Turned by hand with an 8 mm square key at up to 25 N m, this gear drives the scroll of a 100 mm lathe-type chuck. It lies on a radius of the chuck. From the chuck's axis, its hole is 7 mm wide up to 19 mm and 23 mm wide from 35 mm to the rim at 50 mm, with the scroll's open chamber between, and it must stay outside a bar passage of 11 mm radius. The scroll is a straight bevel gear at right angles to it, with 30 teeth of module 2.25 near the outer end, toothed from 24 to 35 mm, both pitch cones meeting on the chuck's axis. A fixed 4 mm pin crosses the hole at 42.5 mm, its near side 8.6 mm from the gear's own axis, and has to keep the gear in. Chips and grease are present, and 3,000 are needed a year.

The gear has 8 teeth, which gives 3.75 key turns to one of the scroll and multiplies the hand's torque. With so few teeth they are stubby and have a 32 degree pressure angle, for thick roots.

It is turned from 16MnCr5, its teeth milled by indexing and the socket broached, then case-hardened and ground, since key and scroll both wear it. The inner corners of head and groove have 0.5 mm radii against quench cracks.

A 22.95 mm head and a 6.95 mm pilot carry it on both sides of the teeth. The pin lies in a groove 4.2 wide and 17 mm across, which leaves 3 mm of wall at the socket's corners.

The socket is 8.1 mm square and 9 deep, with an 8.3 mm hole 2 mm deeper for the broach's chips. The full torque crosses a 14 mm neck around that hole, at about 53 MPa. The outer end is 2 mm below the chuck's rim.

The part in FreeCAD (millimetres):

```python
"""Pinion."""

import FreeCAD as App
import Part
from FreeCAD import Vector
from math import acos, atan, cos, degrees, hypot, pi, radians, sin, tan

PLAY = 0.05
PINION_D = 23
PINION_TOP = 48
SOCKET, SOCKET_R, SOCKET_DEPTH, SOCKET_MOUTH, SOCKET_TURN, SOCKET_DRILL = 8.1, 0.6, 9, 12, 30, (8.3, 11)  # for a chuck key of 8 square
PILOT_D, PILOT_END, PINION_HEEL, GAPS_END, PINION_COLLAR = 7, 12, 35, 36.3, 38  # from the chuck's axis
RUNOUT_D, PIN_GROOVE_D, PIN_GROOVE_W = 14, 17, 4.2
QUENCH_R = 0.5  # at the inner corners of head and groove
PIN_AT = (42.5, 10.6)
PIN_GROOVE = (PIN_AT[0] - PIN_GROOVE_W / 2, PIN_AT[0] + PIN_GROOVE_W / 2)
SCROLL_TOE = 24
MODULE = 2.25
SCROLL_TEETH = 30
PINION_TEETH = 8
ADDENDUM, CLEARANCE = 0.8 * MODULE, 0.25 * MODULE  # stub teeth
PRESSURE_ANGLE = radians(32)
GAP_TURN = 180 / PINION_TEETH - SOCKET_TURN
CONE_L = MODULE * hypot(SCROLL_TEETH, PINION_TEETH) / 2
PINION_CONE = atan(PINION_TEETH / SCROLL_TEETH)
PINION_SLOPE = tan(PINION_CONE + atan(ADDENDUM / CONE_L))  # of the tips of the teeth

ORIGIN, Y_AXIS, Z_AXIS = Vector(0, 0, 0), Vector(0, 1, 0), Vector(0, 0, 1)


def polar(r, angle):
    return Vector(r * cos(angle), r * sin(angle), 0)


def section(*corners):
    """Half section of a turned piece, as (radius, z)."""
    points = [Vector(x, 0, z) for x, z in corners]
    return Part.Face(Part.makePolygon(points + points[:1]))


def on_back_cone(gap, cone):
    """Sets a tooth gap, drawn about its pitch point, on a bevel gear whose apex is the origin."""
    return gap.translated(Vector(0, 0, CONE_L)).rotated(ORIGIN, Y_AXIS, degrees(cone))


def tapered(gap):
    return Part.makeLoft([gap.scaled(s, ORIGIN) for s in (0.6, 1.1)], True, True)


def pinion_gap():
    """Involute flanks and a round root."""
    r = CONE_L * tan(PINION_CONE)
    base, top, involute = r * cos(PRESSURE_ANGLE), r + ADDENDUM + CLEARANCE, lambda a: tan(a) - a
    half = pi * MODULE / 4 / r - involute(PRESSURE_ANGLE)
    radii = [base + (top - base) * (k / 5) ** 2 for k in range(6)]
    flank = [polar(q, half + involute(acos(base / q))) - Vector(r, 0, 0) for q in radii]
    other = [Vector(p.x, -p.y, 0) for p in flank]
    curves = []
    for points in (flank, other):
        curve = Part.BSplineCurve()
        curve.interpolate(points)
        curves.append(curve.toShape())
    root = Part.Arc(flank[0], Vector(r - top, 0, 0), other[0]).toShape()
    mouth = Part.Arc(flank[-1], Vector(top - r, 0, 0), other[-1]).toShape()
    return on_back_cone(Part.Wire([curves[0], mouth, curves[1], root]), PINION_CONE)


r, pilot, (inner, outer) = (PINION_D - PLAY) / 2, (PILOT_D - PLAY) / 2, PIN_GROOVE
shank = section((0, PILOT_END), (pilot - 0.5, PILOT_END), (pilot, PILOT_END + 0.5), (pilot, GAPS_END), (RUNOUT_D / 2, GAPS_END),
                (RUNOUT_D / 2, PINION_COLLAR), (r, PINION_COLLAR), (r, inner), (PIN_GROOVE_D / 2, inner), (PIN_GROOVE_D / 2, outer), (r, outer),
                (r, PINION_TOP - 1), (r - 1, PINION_TOP), (0, PINION_TOP)).revolve(ORIGIN, Z_AXIS, 360)
shank = shank.makeFillet(QUENCH_R, [e for e in shank.Edges if isinstance(e.Curve, Part.Circle)
                                    and e.Curve.Center.z > GAPS_END + PLAY
                                    and pilot < e.Curve.Radius < PIN_GROOVE_D / 2 + PLAY])

pinion = section((0, SCROLL_TOE), (SCROLL_TOE * PINION_SLOPE, SCROLL_TOE), (PINION_HEEL * PINION_SLOPE, PINION_HEEL),
                 (RUNOUT_D / 2, PINION_HEEL), (RUNOUT_D / 2, GAPS_END), (0, GAPS_END)).revolve(ORIGIN, Z_AXIS, 360)
gap = tapered(pinion_gap())
for k in range(PINION_TEETH):
    pinion = pinion.cut(gap.rotated(ORIGIN, Z_AXIS, GAP_TURN + k * 360 / PINION_TEETH))
pinion = pinion.fuse(shank).removeSplitter()

drill_d, drill_depth = SOCKET_DRILL
pinion = pinion.cut(Part.makeCylinder(drill_d / 2, drill_depth, Vector(0, 0, PINION_TOP - drill_depth)))
sink = SOCKET_MOUTH / 2 / tan(radians(120 / 2))
pinion = pinion.cut(Part.makeCone(0, SOCKET_MOUTH / 2, sink, Vector(0, 0, PINION_TOP - sink)))

socket = Part.makeBox(SOCKET, SOCKET, SOCKET_DEPTH, Vector(-SOCKET / 2, -SOCKET / 2, PINION_TOP - SOCKET_DEPTH))
socket = socket.makeFillet(SOCKET_R, [e for e in socket.Edges if e.BoundBox.ZLength > SOCKET_DEPTH / 2])
pinion = pinion.cut(socket)

result = pinion
Part.show(result)
```
